Inside the belly of a 35 kg drone, this part receives the four M5 bolts of a springy landing bow and spreads their load. The belly is flat plastic, 1.2 mm thick, with the bow against its outer face. From the bow's centre the bolts lie at ±32 mm across and ±13 mm along, and come up from below. Two floor rails bound the space, their inner faces 92 mm apart, and at the front bow a cross beam stands 35 mm behind the centre. The bow's feet touch the ground 300 mm either side, and its flat bears on the belly out to 48 mm. A hard landing puts 375 N on each foot, sometimes on one alone. The bow must be replaceable from outside, in wet conditions. 200 a year.

I take a rigid bow on one foot. Its 375 N acts 252 mm outside the edge of the bow's flat and levers the bow off the belly on the far side. The two far bolts then carry about 570 N each.

I use 6 mm birch plywood, laser-cut and varnished. It glues to the belly, the rails and the beam, and it takes pronged M5 T-nuts from above, so the bow can be changed without reaching inside. A nut's 15 mm flange bears on about 144 mm², which makes 4 MPa; flexing of the bow adds more, to be tested.

The pad fills the space between the rails at 91.8 mm, leaving 0.1 mm for glue at each side. Along the fuselage it is 69.8 mm, symmetrical about the bolts, so it also meets the beam with a glue line and fits either way round. The four holes are 6.5 mm for the nuts' barrels, and the corners have a 4 mm radius.

The part in CadQuery (millimetres):

```python
"""Gear pad."""

import cadquery as cq

BOND = 0.1
BOW_YS = (-300, 420)
BOW_BOLTS = [(x, y) for x in (-32, 32) for y in (-13, 13)]  # M5
PLY = 4
THICK_PLY = 6
T_NUTS = {3: (4.2, 8), 5: (6.5, 15)}  # barrel, flange
BAY_FRAME_Y = -260
BEAM_T = 3
BEAM_Y = BAY_FRAME_Y - (PLY + BEAM_T) / 2
RAIL_X = 52
RAIL_SECTION = (12, 20)


def sheet(thickness):
    """Flat pieces lie about their middle plane."""
    return cq.Workplane("XY", origin=(0, 0, -thickness / 2))


pad = (
    sheet(THICK_PLY)
    .rect(2 * RAIL_X - RAIL_SECTION[0] - 2 * BOND, 2 * (BEAM_Y - BOW_YS[0] - BOND) - BEAM_T)
    .extrude(THICK_PLY)
    .edges("|Z")
    .fillet(4)
    .faces(">Z")
    .workplane(origin=(0, 0, 0))
    .pushPoints(BOW_BOLTS)
    .hole(T_NUTS[5][0])
)

result = pad
```
